Each carriage of a track conveyor rests on a single roller, and this is its axle. It sticks out level from an upright steel plate 12 mm thick. The roller's middle must lie 35 mm from the plate's face. The roller runs on a 608 bearing, 8 mm bore and 7 mm wide, and carries 90 N while it turns at about 225 rpm, or 280 rpm on the track's bends.

A guide rail stands 53.5 mm from the same face, so the axle must end short of it. Another part moves within 3 mm of the plate's far side, so nothing may stand out there. The roller is put on the axle first, and the two are then fitted from the roller's side. Sixty-four a year; the hall is dry, with damp wiping.

There is no room for a nut behind the plate, so the axle screws into it. The stud is M10 x 1 and 12 mm long, which ends flush. The fine thread gives about ten turns in 12 mm of plate and keeps a thick core.

A 16 mm body seats on the plate and takes the bending once the stud is tight. It is tightened to 20 Nm with medium thread locker, for the roller's drag pulls the way that unscrews it. If the stud took it all, 90 N x 35 mm on the 8.4 mm relief groove would be 54 MPa. Flats 13 mm across, near the roller, take a spanner.

The body steps down to 11.5 mm for the last 4 mm, so it touches only the bearing's inner ring. That shoulder is 31.5 mm out, which puts the bearing's middle at 35 mm. The journal is 7.98 mm, with a groove for a DIN 471 circlip. The tip ends at 41 mm, 12.5 mm short of the rail. Turned from 303 bar.

CAD program (CadQuery, mm):

```python
"""Load axle, drawn upright: z = 0 is the plate's face, and z runs out to the roller. Its M10 x 1 stud is screwed into the plate.

BACK_OUT (the plate's face) and LOAD_Y (the roller's middle) count from the middle of the guide rail's thickness.
"""

import cadquery as cq

BACK_OUT = -56
BEARING_W = 7
JOURNAL_D, SHOULDER_D = 7.98, 11.5
AXLE_D = 16
AXLE_FLATS = 13
AXLE_THREAD_L = 12
AXLE_NOSE = 4
AXLE_EDGE = 0.5
CLIP_D = 7.6
CLIP_GROOVE = 0.9
AXLE_TIP = 2.5
LOAD_Y = -21


def ring(outside, bore, z0, z1):
    return cq.Workplane("XY", origin=(0, 0, z0)).circle(outside / 2).circle(bore / 2).extrude(z1 - z0)


def journal(length):
    """A shoulder so long, and beyond it a roller's journal with its circlip groove."""
    return (
        cq.Workplane("XY")
        .circle(SHOULDER_D / 2)
        .extrude(length)
        .faces(">Z")
        .workplane()
        .circle(JOURNAL_D / 2)
        .extrude(BEARING_W + AXLE_TIP)
        .faces(">Z")
        .edges()
        .chamfer(AXLE_EDGE)
        .cut(ring(AXLE_D, CLIP_D, length + BEARING_W, length + BEARING_W + CLIP_GROOVE))
    )


RELIEF_D, RELIEF_W, AXLE_FLAT_L = 8.4, 1.5, 12
LOAD_AXLE_L = LOAD_Y - BEARING_W / 2 - BACK_OUT


def axle(length, flat_length):
    """Body with spanner flats, and journal."""
    flats = (
        cq.Workplane("XY", origin=(0, 0, length - AXLE_NOSE - flat_length))
        .rarray(AXLE_FLATS + 2, 1, 2, 1)
        .rect(2, AXLE_D)
        .extrude(flat_length)
    )
    return (
        cq.Workplane("XY")
        .circle(AXLE_D / 2)
        .extrude(length - AXLE_NOSE)
        .union(journal(length))
        .cut(flats)
    )


stud = (
    cq.Workplane("XY")
    .circle(10 / 2)
    .extrude(-AXLE_THREAD_L)
    .faces("<Z")
    .edges()
    .chamfer(AXLE_EDGE)
    .cut(ring(10, RELIEF_D, -RELIEF_W, 0))
)

result = axle(LOAD_AXLE_L, AXLE_FLAT_L).union(stud)
```
